Each motor controller on our washing drone sits in a small room that is open at the bottom and closed by the motor's flat aluminium base. Spray must not get in at that joint. Your part is the seal.

Take the motor's axis as datum. The room's mouth is a strip 27.4 mm wide. It runs from x = −24.5 to an arc of 34.4 mm radius about the axis, and its two square corners are sharp. Round the mouth the nylon pod has a seat, 2.5 mm wide and 0.7 mm deep, whose outer edge has a 4 mm radius at those two corners. Four screws with metal stops pull pod and base together until they touch, so the gap at the seat is always 0.7 mm. Pod and base are not perfectly flat, and the joint is opened for repairs. 600 a year.

The gap is fixed by metal stops, so the seal has to work by its own thickness and not by screw force. Soft closed-cell foam 1 mm thick is squeezed to 0.7 mm, or 30 per cent. Open-cell foam would let water through at that squeeze. The closed-cell foam follows small errors in both faces and does not bow the nylon pod between its screws.

The ring is 2.4 mm wide all round, which leaves 0.1 mm to the seat's outer edge. Its inner edge follows the mouth, except at the two sharp corners, where its 1.5 mm radius reaches 0.6 mm into the opening and 1.8 mm of the ring's width is pressed. It does not stand over the controller.

It is cut by laser from sheet in one closed piece. A strip laid round the seat would have a butt joint, and water would find it. Laser cutting needs no die, and a changed pod outline costs only a new cutting file.

The part in CadQuery (millimetres):

```python
"""Pod gasket."""

import math
import cadquery as cq

ESC_ROOM = (-24.5, 13.7, 34.4)
POD_GASKET = (2.4, 1)


def controller_room(height, grow=0.0):
    """Its mouth on the motor's base."""
    back, half, radius = ESC_ROOM
    back, half, radius = back - grow, half + grow, radius + grow
    front = math.sqrt(radius**2 - half**2)
    return (
        cq.Workplane("XY")
        .moveTo(front, -half)
        .threePointArc((radius, 0), (front, half))
        .lineTo(back, half)
        .lineTo(back, -half)
        .close()
        .extrude(height)
        .edges("|Z and <X")
        .fillet(1.5 + grow)
    )


def make_pod_gasket():
    grow, thickness = POD_GASKET
    return controller_room(thickness, grow).cut(controller_room(thickness))


result = make_pod_gasket()
```
